Design the open case of a small wheel drive; 400,000 a year. Datum: the axle's axis at the back of the case floor, x along the toy, y up, z out to the wheel.

- Axle: 2 mm, turning at 290 rpm. The wheel's mid-plane is z = 10.4; it pushes up with 2.5 N.
- Two fixed gear pins, 1 x 8 mm, from z = -0.8, at (13.48, 4.68) and (6.68, 4.68). Their gears are 11.3 mm across and start at z = 1.5 and 3.2.
- Output gear: 14 mm across, z = 4.7 to 6.6.
- Motor: 7 x 16 mm at (16.02, -1.63), front at z = 0, inserted from behind with its 3.4 mm pinion fitted.
- Flat cover at z = 7, with 1.7 x 5 mm tapping screws at (10.1, 11.8) and (11.8, -4.6). It is 1.2 mm thick, carries the axle in a second 2.1 mm bore and holds the pins' outer ends in bosses that reach in to z = 5 and 6.7.
- Chassis bosses, 3.6 mm, for the same screws, topped at y = -2.5, at (x, z) = (3, -3.2), (-11.5, 3.9), (24, 3.9).
- Chassis floor: y = -7.3.
- Dry indoor use, greased.

The axle turns slowly under a small load, so it can run directly in the case. That settles on moulded acetal, with a 2.1 mm bore 2.8 mm long and no bush.

The tray is 7 mm deep with walls of about 1.1 mm. Its lower edge is at y = -7, 0.3 mm above the chassis. The output gear reaches almost as low, so the wall is cut open under it.

Posts on the floor set the height of the two gears on the pins, with 0.1 mm of play under each. The pins sit in blind holes. Behind the floor a sleeve 8.5 mm long takes the motor. It grips over 2.9 mm, 0.07 mm tight, and is drafted beyond that. A 3.9 mm hole lets the pinion through.

Three feet, 1.5 mm thick, have recesses that centre on the bosses. The wheel overhangs the outer two by 6.5 mm, so these hold 2.5 + 2.5 x 6.5 / 7.1 = 4.8 N between them. A slide forms the holes in the feet.

The model, in build123d:

```python
"""Gear case."""

import math
from build123d import *

def tan(angle):
    return math.tan(math.radians(angle))


def polar(radius, angle, centre=(0, 0)):
    return centre[0] + radius * math.cos(math.radians(angle)), centre[1] + radius * math.sin(math.radians(angle))


def oblong(x0, x1, y0, y1):
    return [(x0, y0), (x1, y0), (x1, y1), (x0, y1)]


WALL = 1
DRAFT, SLIGHT_DRAFT = 1, 0.6
PILOT = 1.25
CLEAR = 1.9
BOSS = 3.6
WELL = 5.8
SEAT = 0.5
LEAD_IN = 0.3
EAR_T = 1.5
DRIVE_MOTOR = (7, 16, 2.5)
MOTOR_GRIP = 2.9
TIGHT = 0.05
MOTOR_TIGHT = 0.07
PIN_TIGHT = 0.01
MODULE, PINION_TEETH, GEAR_TEETH, OUTPUT_TEETH, SHIFT, BACKLASH = 0.3, 9, 36, 45, 0.4, 0.05  # 4 x 4 x 5 = 80 : 1
GEAR_ADDENDUM = 1.15
TO_SECOND, TO_FIRST, TO_MOTOR = 35, 0, -68  # the way from each shaft to the next
SECOND_AT = polar(MODULE * (PINION_TEETH + OUTPUT_TEETH) / 2 + BACKLASH, TO_SECOND)
FIRST_AT = polar(MODULE * (PINION_TEETH + GEAR_TEETH) / 2 + BACKLASH, TO_FIRST, SECOND_AT)
MOTOR_AT = polar(MODULE * (PINION_TEETH + GEAR_TEETH) / 2 + BACKLASH, TO_MOTOR, FIRST_AT)
FIRST_Z = 1.5
SECOND_Z = 3.2
END_PLAY = 0.1
CASE_FLOOR = 1
CASE_H = 7
CASE_BOSS = 1.8
SLEEVE_L = 8.5
CASE_OUTLINE = [(-8.5, -7), (21, -7), (21, 8), (14.5, 14), (3.2, 14), (-8.5, 4.6)]
CASE_SCREWS = [(10.1, 11.8), (11.8, -4.6)]
INNER_FOOT, OUTER_FEET, FOOT_Y, FOOT_SPAN = (3, -3.2), [(-11.5, 3.9), (24, 3.9)], -3, (1.3, 6.6)  # X, Z: a triangle, with two feet close to the wheel's plane
FEET = [INNER_FOOT, *OUTER_FEET]
GEAR_PIN = (1, 8)
GEAR_PIN_Z = -0.8
BORE_PLAY = 0.1
AXLE_D = 2
AXLE_BOSS = 4.2


def post(at, d, root, end, draft=DRAFT, mode=Mode.ADD):
    """Round bosses or holes along Z, of diameter d at their end and wider toward their root."""
    radii = [d / 2 + abs(end - root) * tan(draft), d / 2][::1 if end > root else -1]
    with Locations(*[(x, y, (root + end) / 2) for x, y in at]):
        if draft:
            Cone(*radii, abs(end - root), mode=mode)
        else:
            Cylinder(d / 2, abs(end - root), mode=mode)


def bore(at, d, z0, z1):
    post(at, d, z0, z1, 0, Mode.SUBTRACT)


def pilot(at, mouth, floor, mode=Mode.SUBTRACT):
    """Cored holes for tapping screws."""
    post(at, PILOT, mouth, floor, SLIGHT_DRAFT, mode)


def pad(outlines, z0, z1, draft=0, radius=0, mode=Mode.ADD, on=Plane.XY, inset=0):
    """Outlines drawn at z0 and extruded to z1, narrowing by the draft."""
    with BuildSketch(on.offset(z0)) as sketch:
        for outline in outlines:
            clockwise = sum((b[0] - a[0]) * (b[1] + a[1]) for a, b in zip(outline, outline[1:] + outline[:1])) > 0
            Polygon(*outline[::-1 if clockwise else 1], align=None)
        if radius:
            fillet(sketch.vertices(), radius)
        if inset:
            offset(amount=-inset, kind=Kind.INTERSECTION)
    extrude(sketch.sketch, amount=abs(z1 - z0), dir=on.z_dir * (z1 - z0), taper=draft, mode=mode)


def seat(at, d, floor, mouth, tight=TIGHT, grip=None, lead=LEAD_IN):
    """A press seat for a diameter d, with a lead-in at its mouth. A long one grips near its floor, and is drafted from there."""
    outward = math.copysign(1, mouth - floor)
    bore([at], d - tight, floor, mouth)
    if grip:
        post([at], d - tight, mouth, floor + outward * grip, SLIGHT_DRAFT, Mode.SUBTRACT)
    post([at], d - tight, mouth, mouth - outward * lead, 30, Mode.SUBTRACT)


FOOT_HOLES = Plane((0, FOOT_Y, 0), x_dir=(-1, 0, 0), z_dir=(0, 1, 0))


def foot_holes(reach=0.0):
    """The screw hole and the boss's recess in each foot."""
    with BuildPart() as holes:
        post([(-x, z) for x, z in FEET], CLEAR, 0, EAR_T, 0)
        post([(-x, z) for x, z in FEET], BOSS + 0.2, -reach, SEAT, 0)
    return FOOT_HOLES * holes.part


def outer_feet(rise):
    """Their outlines, each from its end wall of the case; at the wall they are so much higher."""
    ends = [(wall - math.copysign(WALL / 2, x), x + math.copysign(WELL / 2, x)) for (wall, _), (x, _) in zip(CASE_OUTLINE, OUTER_FEET)]
    return [[(wall, FOOT_Y - 0.03), (end, FOOT_Y - 0.03), (end, FOOT_Y + EAR_T + 0.03), (wall, FOOT_Y + EAR_T + 0.03 + rise)] for wall, end in ends]


wheel_r = MODULE * (GEAR_TEETH / 2 + GEAR_ADDENDUM - SHIFT)
with BuildPart() as case:
    pad([CASE_OUTLINE], 0, CASE_H, SLIGHT_DRAFT, 2.5)
    pad(outer_feet(0), *FOOT_SPAN, SLIGHT_DRAFT)
    pad(outer_feet(5), FOOT_SPAN[0], FOOT_SPAN[0] + 0.9)
    pad([CASE_OUTLINE], CASE_H, CASE_FLOOR, SLIGHT_DRAFT, 2.5, Mode.SUBTRACT, inset=WALL + 0.1)
    pad([oblong(-4.6, 4.6, -8, -5)], CASE_H, CASE_FLOOR, DRAFT, mode=Mode.SUBTRACT)  # the output gear runs close over the chassis floor
    post(CASE_SCREWS, BOSS, CASE_FLOOR, CASE_H, SLIGHT_DRAFT)
    post([FIRST_AT], 3, CASE_FLOOR, FIRST_Z - END_PLAY)
    post([SECOND_AT], 3, CASE_FLOOR, SECOND_Z - END_PLAY)
    bore([FIRST_AT], 2 * wheel_r + 0.5, FIRST_Z - END_PLAY, SECOND_Z)
    post([FIRST_AT, SECOND_AT], 3.4, 0, -CASE_BOSS)
    post([(0, 0)], AXLE_BOSS - 0.3, 0, -CASE_BOSS)
    post([MOTOR_AT], DRIVE_MOTOR[0] + 2 * WALL + 0.1, 0, -SLEEVE_L, SLIGHT_DRAFT)
    pad([oblong(INNER_FOOT[0] - WELL / 2, INNER_FOOT[0] + WELL / 2, FOOT_Y - 0.07, FOOT_Y + EAR_T + 0.03)], 0, INNER_FOOT[1] - WELL / 2, SLIGHT_DRAFT)
    add(foot_holes(1), mode=Mode.SUBTRACT)
    seat(MOTOR_AT, DRIVE_MOTOR[0], 0, -SLEEVE_L, MOTOR_TIGHT, MOTOR_GRIP)
    bore([MOTOR_AT], 3.9, 0, CASE_FLOOR)
    seat((0, 0), AXLE_D, -CASE_BOSS - SEAT, CASE_FLOOR, -BORE_PLAY)
    seat(FIRST_AT, GEAR_PIN[0], GEAR_PIN_Z, FIRST_Z - END_PLAY, PIN_TIGHT)
    seat(SECOND_AT, GEAR_PIN[0], GEAR_PIN_Z, SECOND_Z - END_PLAY, PIN_TIGHT)
    pilot(CASE_SCREWS, CASE_H, CASE_FLOOR)

result = case.part
```
